- Turns a handwheel's motion into the slide of a heavy arm by driving a rack.
- Datum: outer face of the iron housing, depths measured inwards along the shaft.
- Housing: bore 26 mm to 66 mm deep, then 10 mm for a further 12 mm. The shaft can enter only from the outer face.
- Rack: module 2, 20° teeth, 12 mm wide, centred 54 mm deep. Its pitch line is 10.8 mm from the shaft's axis.
- Retaining screw: enters from the side 16 mm deep, with a 5.5 mm dog that may reach to 10.5 mm from the axis.
- Handwheel hub, outside the housing: bore 15 mm, 26 mm long, with a 5 mm cross pin 11 mm from its inner face.
- Load: 650 N along the rack, by hand. About 60 mm of travel per turn is wanted.
- Dusty workshop; 400 a year.

About 60 mm a turn at module 2 means ten teeth: π × 20 = 62.8 mm. So few teeth would be undercut, and (17 − 10)/17 = 0.41 is the profile shift that avoids it. I use 0.4, which also suits the 10.8 mm to the rack.

The shaft goes in from one side, so the teeth must pass the 26 mm bore; their tips are 25.6 mm across. It is turned in C45 and the teeth are then hobbed, 16 mm wide over the 12 mm rack. Beside them a 16 mm neck lies just below the tooth roots. It is 16 mm long, and a 50 mm hob needs about 14.5 mm to run out before the journal.

A 25.94 mm journal and a 9.94 mm pilot carry the shaft on both sides of the teeth. A groove 6 mm wide takes the dog, so the shaft turns but stays in. The wheel's seat is 14.96 mm with a 5 mm cross hole.

The model, in build123d:

```python
"""Pinion shaft, along z. The housing's outer face is at z = 116, and z runs outwards: a depth d in the housing is z = 116 - d."""

import math
from build123d import *

LEAD = 0.8  # chamfer on the shaft's ends
UP = (0, 0, 1)
LEFT = (-1, 0, 0)


def polar(r, angle):
    return r * math.cos(math.radians(angle)), r * math.sin(math.radians(angle))


arm_y = 62
rack_module = 2
rack_pitch_z = -37
pinion_teeth = 10
pinion_shift = 0.4
pinion_w = 16
pinion_r = rack_module * pinion_teeth / 2
pinion_z = rack_pitch_z - pinion_r - pinion_shift * rack_module
wheel_bore = 15
wheel_pin_z = 11
hub_l = 26
pinion_face = 116
pinion_floor = 50
pinion_groove_y = 100
pinion_journal = 26
pinion_pilot = 10
pinion_groove_r = 10


def along(point, way, x_dir=None):
    """The place at point whose z axis points along way."""
    return Location(Plane(origin=point, z_dir=way, x_dir=x_dir))


def outline(points, plane=Plane.XY, r=0):
    with BuildSketch(plane) as sketch:
        with BuildLine():
            Polyline(*points, close=True)
        make_face()
        if r:
            fillet(sketch.vertices(), r)
    return sketch.sketch


def half(points):
    """A half section of (radius, z) points, to revolve about z."""
    return outline(points, Plane.XZ)


def turned(points):
    with BuildPart() as part:
        revolve(half(points), Axis.Z)
    return part.part


def bore(points, way, d, depth, lead=0.0):
    """Flat-bottomed holes from points along way, with a chamfer at the mouth."""
    mouth = [(d / 2 + lead, 0), (d / 2, lead)] if lead else [(d / 2, 0)]
    with Locations(*[along(p, way) for p in points]):
        add(turned([(0, 0), *mouth, (d / 2, depth), (0, depth)]), mode=Mode.SUBTRACT)


def gear(module, teeth, moved, backlash, plane=Plane.XY):
    """Involute teeth of 20 degrees, one of them on +x; moved is their profile shift."""
    r, pressure = module * teeth / 2, math.radians(20)
    base, tip, root = r * math.cos(pressure), r + (1 + moved) * module, r - (1.25 - moved) * module
    involute = lambda a: math.tan(a) - a
    side = lambda q: math.degrees((math.pi / 2 + 2 * moved * math.tan(pressure)) / teeth - backlash / 2 / r + involute(pressure) - involute(math.acos(min(base / q, 1))))
    radii = [max(base, root) + (tip - max(base, root)) * k / 4 for k in range(5)]
    with BuildSketch(plane) as sketch:
        with BuildLine():
            for a in [360 * k / teeth for k in range(teeth)]:
                for s in (-1, 1):
                    Spline(*[polar(q, a + s * side(q)) for q in radii])
                    if root < base:
                        Line(polar(root, a + s * side(root)), polar(base, a + s * side(base)))
                ThreePointArc(polar(tip, a - side(tip)), polar(tip, a), polar(tip, a + side(tip)))
                ThreePointArc(polar(root, a + side(root)), polar(root, a + 180 / teeth), polar(root, a + 360 / teeth - side(root)))
        make_face()
    return sketch.sketch


rack_backlash = 0.15
pinion_teeth_y = (arm_y - pinion_w / 2, arm_y + pinion_w / 2)
pinion_end = pinion_face + 0.5 + hub_l
pilot_r, journal_r, pinion_neck, pinion_tip, seat_r = pinion_pilot / 2 - 0.03, pinion_journal / 2 - 0.03, 8, rack_pitch_z - pinion_z + rack_module, wheel_bore / 2 - 0.02
pinion_profile = [(pilot_r - LEAD, pinion_floor - 10), (pilot_r, pinion_floor - 10 + LEAD), (pilot_r, pinion_floor + 0.2), (pinion_neck, pinion_floor + 0.2), (pinion_neck, pinion_teeth_y[0]), *[(pinion_tip, y) for y in pinion_teeth_y],
                  (pinion_neck, pinion_teeth_y[1]), (pinion_neck, 86), (pinion_tip, 86), (journal_r, 86.5), (journal_r, pinion_groove_y - 3), (pinion_groove_r, pinion_groove_y - 3), (pinion_groove_r, pinion_groove_y + 3),
                  (journal_r, pinion_groove_y + 3), (journal_r, pinion_face + 0.5), (seat_r, pinion_face + 0.5), (seat_r, pinion_end - LEAD), (seat_r - LEAD, pinion_end)]

with BuildPart() as part:
    revolve(half([(0, pinion_profile[0][1]), *pinion_profile, (0, pinion_end)]), Axis.Z)
    bore([(0, 0, pinion_teeth_y[0])], UP, 40, pinion_w)
    extrude(gear(rack_module, pinion_teeth, pinion_shift, rack_backlash, Plane.XY.offset(pinion_teeth_y[0])), pinion_w)
    bore([(10, 0, pinion_face + 0.5 + wheel_pin_z)], LEFT, 5, 20)

result = part.part
```
